- Stops a sliding 4.3 kg battery pack at one end of its tray, yet lets it be pushed in over the stop by hand.
- Datum: the plane where the pack must stop, on the tray's upper face. Distances run outward from it.
- The tray is 1.5 mm sheet, 151 mm wide inside its rails. It ends at 13.5 mm, and the plastic tank lies directly below.
- Two 6.6 mm locating holes in the tray: 4.5 mm out, 120 mm apart.
- Two M4 screws go down into the tank's threads: 7.5 mm out, 90 mm apart. Each may stand 1.5 mm off its place. Washers are 12 × 1 mm and heads 2.2 mm high.
- The pack can be lifted 20 mm at most.
- The pack pushes with 127 N in a hard landing.
- 600 a year.

The stop has to be square on one side and easy to climb from the other. It is a wedge 140 mm wide: a 6 mm square face toward the pack, 14 mm of flat top, then a ramp of about 21° down toward the tank. Past the tray's end its underside steps down 1.3 mm, so the ramp starts below the tray's surface.

At 600 a year I print it in PA12 powder, which makes steps, pegs and notches in one go.

The screws can't locate it, since they wander. Two 6 mm pegs do, and the screw holes are 7 mm to suit the stray. In bearing, the pegs see 127 N over two faces of 6 × 1 mm, about 11 MPa.

The screws sit in notches 16 mm wide and 3.5 mm deep. Washer and head together are 3.2 mm high, so the pack slides over them with 0.3 mm to spare, and 2.5 mm of nylon stays under the washer.

The model, in CadQuery:

```python
"""Battery stop."""

import cadquery as cq

TRAY_HOLE = 7
TRAY_SCREWS = (228, 90)
BATTERY_L = 212
TRAY_PLAY = 0.5
STOP_W, STOP_H, STOP_FLAT, STOP_L, STOP_TIP, STOP_NOTCH = 140, 6, 14, 30, (-1.3, -0.3), (16, 3.5)
STOP_PEG_D = 6
STOP_PEG_CHAMFER = 0.3
STOP_PEG_X = 4.5
STOP_PEG_PITCH = 120
STOP_X = BATTERY_L / 2 + TRAY_PLAY

under, tip = STOP_TIP
screws = [(TRAY_SCREWS[0] / 2 - STOP_X, s * TRAY_SCREWS[1] / 2) for s in (1, -1)]

stop = (
    cq.Workplane("XZ")
    .polyline([(0, 0), (STOP_FLAT, 0), (STOP_FLAT, under), (STOP_L, under), (STOP_L, tip), (STOP_FLAT, STOP_H), (0, STOP_H)])
    .close()
    .extrude(STOP_W / 2, both=True)
)
stop = (
    stop.copyWorkplane(cq.Workplane("XY", origin=(0, 0, STOP_H)))
    .pushPoints(screws)
    .rect(2 * STOP_L, STOP_NOTCH[0])
    .cutBlind(-STOP_NOTCH[1])  # washer and head lie under the pack's way
    .pushPoints(screws)
    .hole(TRAY_HOLE)
)
pegs = (
    cq.Workplane("XY")
    .pushPoints([(STOP_PEG_X, s * STOP_PEG_PITCH / 2) for s in (1, -1)])
    .circle(STOP_PEG_D / 2)
    .extrude(under)
)
stop = stop.union(pegs).edges("%CIRCLE").edges("<Z").chamfer(STOP_PEG_CHAMFER)

result = stop
```
